Greased bronze pads guide a heavy bogie sideways while it rises and falls. The bogie's painted steel web would rust and wear under them, so it needs a running face.

Heights are from the floor at ride height.
- The web offers an area 140 mm wide, from its lower edge at 525 to its top at 750.
- The pad is 130 mm wide, with a flat face from 555 to 760.
- From ride height the bogie moves 35 mm up and 65 down. Under way it moves at most 30 down. It also pitches by up to 1.5°, and the area lies 780 mm from its middle, so at one end it goes 20 mm lower still.
- Push: up to 150 kN.
- The space between web and pad can be shimmed from 1.2 to 8.7 mm, and play must come down to 0.2 mm. Opposite faces of a bogie have to be parallel, although welding pulls the webs.
- Indoor air, with dust and grease. 96 pieces a year.

A running face can't be painted, so the material has to resist rust by itself: stainless steel 304, left bare.

The plate is as wide as the pad, 130 mm, which leaves 5 mm of web on each side for the weld. It reaches from 535 to 742, with 10 and 8 mm left at the web's edges. With the bogie 30 mm down and fully pitched, the plate is 50 mm down, and 137 mm of height still bears on the pad. There 150,000 / (137 × 130) gives 8.4 MPa, which is light for greased bronze.

It is 5 mm thick, inside the range of the shims. The rectangle is laser cut and welded on, and its face is machined afterwards. That takes out the webs' distortion and makes opposite faces parallel. It has no holes, as a screw head would catch the pad.

CAD program (build123d, mm):

```python
"""Wear plate."""

from functools import cache
from build123d import *

PAD_W = 130
WEAR_T, WEAR_Z = 5, (535, 742)


def outline(points):
    """A face through the points, looking up whichever way they run."""
    area = sum(a[0] * b[1] - a[1] * b[0] for a, b in zip(points, [*points[1:], points[0]]))
    return Face(Wire.make_polygon(points if area > 0 else points[::-1]))


def window(x0, x1, y0, y1):
    return outline([(x0, y0), (x1, y0), (x1, y1), (x0, y1)])


@cache
def make_wear_plate():
    """Bare stainless, on which a guide pad slides. A bogie's four are faced parallel after welding.
    Drawn flat, with its height above the floor as y."""
    with BuildPart() as plate:
        extrude(window(-PAD_W / 2, PAD_W / 2, *WEAR_Z), amount=WEAR_T)
    return plate.part


result = make_wear_plate()
```
